- Closes the greased gear room at the back of a robot's elbow, and lets a turning cable sleeve out through its middle.
- Datum: the housing's rear face, distances rearward. The housing has a 177 mm bore, is 200 mm across outside, and has eight M5 threads on a 188 mm circle.
- Inside, the gear begins at −16 mm.
- The sleeve is 58 mm in diameter, turns at up to 72 rpm and ends at 21 mm. Its shaft seal is 58 × 72 × 8 mm.
- A fixed cable guide with a 92 mm flange is carried on the cover's back, at 23 mm, by three M4 screws on an 81 mm circle.
- Grease is changed through this side.
- Spatter and dust outside; no load but the guide's.
- 1,500 a year.

The seal has to sit true to the sleeve, so the spigot, its O-ring groove and the seal's seat are turned in one chucking. 6061-T6 bar is light and cuts well; black anodising protects it.

The spigot is 9 mm long, with 0.05 mm a side in the 177 mm bore, and stops 7 mm short of the gear. It carries a 2 mm O-ring, so the flat joint needn't seal by itself.

The rim matches the housing at 200 mm and is 12 mm thick. The M5 heads are sunk 6 mm into it, which leaves 6 mm to clamp. From there the back rises in a cone to the flat that carries the guide.

The seal is pressed in from inside, against a 5 mm lip with a 60 mm bore. Three blind M4 threads take the guide and don't break into the grease. An M8 × 1 port, 54 mm from the axis, takes a taper plug for greasing.

CAD program (CadQuery, mm):

```python
"""J4 cover. Z is the sleeve's axis and points forward, into the housing, whose rear face lies at Z = 115: a distance rearward of that face is 115 - Z."""

import math
import cadquery as cq

PITCH = {4: 0.7}
CLEARANCE = {5: 5.5}
COUNTERBORE = {5: 10}

WIDE_FIT = 0.05
PORT_D = 8
PORT_PITCH = 1
PORT_THREAD = 10
J4_REAR = 115
J4_ROOM_D = 177
J4_COVER = ((30, 92), (62, 92), (84, 103), (98, 103), (100, 105), (100, J4_REAR), (J4_ROOM_D / 2 - WIDE_FIT, J4_REAR), (J4_ROOM_D / 2 - WIDE_FIT, 123), (J4_ROOM_D / 2 - 1, 124), (80, 124), (80, 112), (58, 105), (36, 105), (36, 97), (30, 97))
J4_COVER_RING = 119
GUIDE_ENDS = (88, 255)
GUIDE_FLANGE = 92


def ring_groove(d, level):
    """The groove for a 2 mm O-ring in a spigot of diameter d, ISO 3601-2."""
    return (
        cq.Workplane("XZ")
        .moveTo(d / 2 - 0.25, level)
        .rect(2.5, 3)
        .revolve(360, (0, 0, 0), (0, 1, 0))
    )


cover = (
    cq.Workplane("XZ")
    .polyline(J4_COVER)
    .close()
    .revolve(360, (0, 0, 0), (0, 1, 0))
    .cut(ring_groove(J4_ROOM_D, J4_COVER_RING))
)

# Cover screws, M5 x 16, with sunk heads
bolt_face = cq.Workplane("XY", origin=(0, 0, 103))
bolt_holes = bolt_face.polarArray(188 / 2, 22.5, 360, 8).circle(CLEARANCE[5] / 2).extrude(J4_REAR - 103)
bolt_heads = bolt_face.polarArray(188 / 2, 22.5, 360, 8).circle(COUNTERBORE[5] / 2).extrude(J4_REAR - 6 - 103)
cover = cover.cut(bolt_holes).cut(bolt_heads)

# Tapped holes for the guide's screws, M4 x 10
guide_floor = GUIDE_ENDS[0] + 10 + math.ceil(4 * PITCH[4])
guide_holes = (
    cq.Workplane("XY", origin=(0, 0, GUIDE_FLANGE))
    .polarArray(40.5, 30, 360, 3)
    .circle(4 / 2)
    .extrude(guide_floor - GUIDE_FLANGE)
)
cover = cover.cut(guide_holes)

# Grease port, M8 x 1 for a taper plug DIN 906, from the outside to the gear room
port = cq.Workplane("XY", origin=(-54, 0, 92))
port_thread = port.circle(PORT_D / 2).extrude(PORT_THREAD)
port_bore = port.circle((PORT_D - PORT_PITCH) / 2).extrude(105 + 2 - 92)
cover = cover.cut(port_thread).cut(port_bore)

result = cover
```
